- Holds the outer ring of a robot wrist's main bearing in its aluminium case.
- Datum: the case face round the bearing, with which the outer ring lies level. A graded shim behind the bearing lets it stand 0.01 to 0.03 mm proud.
- Bearing: 66 mm outside. Its outer ring is 61 mm inside at the face, and everything within that turns.
- The case face reaches from 66 mm out to a chamber wall of 84 mm diameter.
- A gear turns above: 55 mm across up to 4.5 mm above the face, and 80 mm across from there to 11 mm.
- Load: 0.4 kN outward, when the arm swings the wrist sideways.
- Oil bath; 200 a year.

The shim sets the nip, so the retainer only has to be flat and stiff. A 2 mm ring of 304 sheet does that. It is laser-cut, and tumbled so that no burr disturbs a nip of hundredths or ends up in the oil.

Its 62 mm bore covers 2 mm of the bearing's outer ring and stays clear of the turning parts. The outside is 83 mm, half a millimetre inside the chamber wall all round.

Six 3.4 mm holes on a 74 mm circle put M3 screws near the middle of the case's narrow land. Each carries 400/6 = 67 N. Button heads stand 1.65 mm high, so the top is 3.65 mm above the face, 0.85 mm below the gear's 80 mm part.

The model, in CadQuery:

```python
"""J5 retainer."""

import cadquery as cq

CLEAR = {3: 3.4, 4: 4.5, 5: 5.5, 6: 6.6, 8: 9, 10: 11, 12: 13.5, 16: 18, 20: 22}  # ISO 273, medium, but for M16, which has 17.5 there

retainer = (
    cq.Workplane("XY")
    .circle(83 / 2)
    .circle(62 / 2)
    .extrude(2)
    .cut(
        cq.Workplane("XY")
        .polarArray(74 / 2, 30, 360, 6)
        .circle(CLEAR[3] / 2)
        .extrude(2)
    )
)

result = retainer
```
